We need the driven pulley for a joint drive in a walking exoskeleton, 40 a year. An HTD 3M belt, 9 mm wide, comes from a flanged 28-tooth motor pulley and must be slowed 1.5 to 1. Peak torque here is 1.6 N m at about 2,000 rpm, reversing at every step.

Take all heights from the reducer cover's flat face. The belt's middle runs at 7.8 mm. A fixed boss, 29 mm across, rises round the shaft to 11.2 mm. The shaft is 9.98 mm across and ends at 17.9 mm, with a flat 0.5 deep over its last 4.5 mm. An encoder chip sits at 18.8 mm and reads a magnet in the shaft's end, so nothing may stand higher than the shaft. Dry, indoors, under a cover.

A ratio of 1.5 on 28 teeth makes 42. The belt has to run at the height of the fixed boss, so the pulley becomes a cup: a toothed rim 10.6 mm wide with a 33 mm hollow that clears the boss by 2 mm all round. A 1.6 mm web closes it 0.6 mm above the boss and carries a 20 mm hub, which ends level with the shaft.

Under the tooth grooves about 1.95 mm of rim remains. The motor pulley's flanges guide the belt, so this one has none, and it can be turned straight from 6061 toothed bar with no gear cutting. It is then anodised against belt wear, with the bore and the threads masked: a film of 0.025 mm would narrow the bore by as much, and the shaft has only 0.02 mm of play in it.

Two M3 set screws at 90° hold it. One bears on the shaft's flat, so that reversing torque can't turn the pulley on the shaft. Both go in with thread lock, or the reversals would work them loose.

CAD program (build123d, mm):

```python
"""Reducer pulley. Turned from toothed bar. The reducer cover's flat face lies at z = 50.8, and z runs up the shaft."""

import math
from build123d import *

BREAK = 0.3  # broken edge
TOP_BEARING = (10, 22, 6)
SHAFT_TOP = 68.7
BELT_PITCH = 3
BELT_LAND = 0.38
PULLEY_TEETH = 42
GROOVE = [(1, 0, 0.3), (0.85, 1.22, 0.9)]  # HTD 3M, half: width, depth and radius at the tip and at the root
PULLEY_Z, PULLEY_WEB_Z, PULLEY_TOP, PULLEY_ROOM_D, PULLEY_HUB_D, SET_SCREW_Z = 53.6, 62.6, 64.2, 33, 20, 66.3


def polar(r, angle):
    return r * math.cos(math.radians(angle)), r * math.sin(math.radians(angle))


def outline(corners, plane=Plane.XY):
    """A face through corners (x, y) or (x, y, radius)."""
    if sum(a[0] * b[1] - b[0] * a[1] for a, b in zip(corners, [*corners[1:], corners[0]])) < 0:
        corners = corners[::-1]
    spots, arcs, ends = [Vector(c[0], c[1]) for c in corners], [], []
    for k, here in enumerate(spots):
        r = corners[k][2] if len(corners[k]) > 2 else 0
        back, on = (spots[k - 1] - here).normalized(), (spots[(k + 1) % len(spots)] - here).normalized()
        half = math.radians(back.get_angle(on)) / 2
        reach = r / math.tan(half) if half < 1.57 else 0
        ends.append((here + back * reach, here + on * reach))
        arcs.append([Edge.make_three_point_arc(ends[k][0], here + (back + on).normalized() * (r / math.sin(half) - r), ends[k][1])] if reach else [])
    edges = []
    for k, arc in enumerate(arcs):
        a, b = ends[k][1], ends[(k + 1) % len(ends)][0]
        edges += arc + ([Edge.make_line(a, b)] if (a - b).length > 1e-6 else [])
    return plane * Face(Wire(edges))


def broken(profile):
    """A turned profile (d, z) or (d, z, chamfer) with its chamfers cut in."""
    points = []
    for k, (d, z, *c) in enumerate(profile):
        for other in (profile[k - 1], profile[(k + 1) % len(profile)]) if c else ():
            run = math.hypot((other[0] - d) / 2, other[1] - z)
            points.append((d + (other[0] - d) * c[0] / run, z + (other[1] - z) * c[0] / run))
        points += [] if c else [(d, z)]
    return points


def turned(profile):
    """The half section of a turned piece, to revolve about Z."""
    return outline([(d / 2, z) for d, z in broken(profile)], Plane.XZ)


def facing(at, normal):
    return Plane(at, z_dir=normal).location


def pitch_r(teeth):
    return teeth * BELT_PITCH / (2 * math.pi)


PULLEY_D = 2 * (pitch_r(PULLEY_TEETH) - BELT_LAND)
PULLEY = [(PULLEY_ROOM_D, PULLEY_Z, BREAK), (PULLEY_D + 1, PULLEY_Z), (PULLEY_D + 1, PULLEY_TOP), (PULLEY_HUB_D, PULLEY_TOP), (PULLEY_HUB_D, SHAFT_TOP, BREAK), (TOP_BEARING[0], SHAFT_TOP),
          (TOP_BEARING[0], PULLEY_WEB_Z, BREAK), (PULLEY_ROOM_D, PULLEY_WEB_Z)]
PULLEY_SCREWS = [facing((*polar(PULLEY_HUB_D / 2, a), SET_SCREW_Z), (*polar(1, a), 0)) for a in (0, 90)]


def toothed(teeth, start, z):
    """The section of an HTD 3M pulley with a groove at the angle start."""
    r, flanks = pitch_r(teeth) - BELT_LAND, [(way * w, depth, corner) for way in (-1, 1) for w, depth, corner in GROOVE[::-way]]
    return outline([(*polar(math.hypot(r - depth, w) if depth else r, start + 360 * k / teeth + math.degrees(w / (r - depth))), corner) for k in range(teeth) for w, depth, corner in flanks], Plane.XY.offset(z))


with BuildPart() as pulley:
    extrude(toothed(PULLEY_TEETH, 180, PULLEY_Z), SHAFT_TOP - PULLEY_Z)
    revolve(turned(PULLEY), Axis.Z, mode=Mode.INTERSECT)
    with Locations(*PULLEY_SCREWS):
        Hole(3 / 2, PULLEY_HUB_D / 2 - 2)

result = pulley.part
```
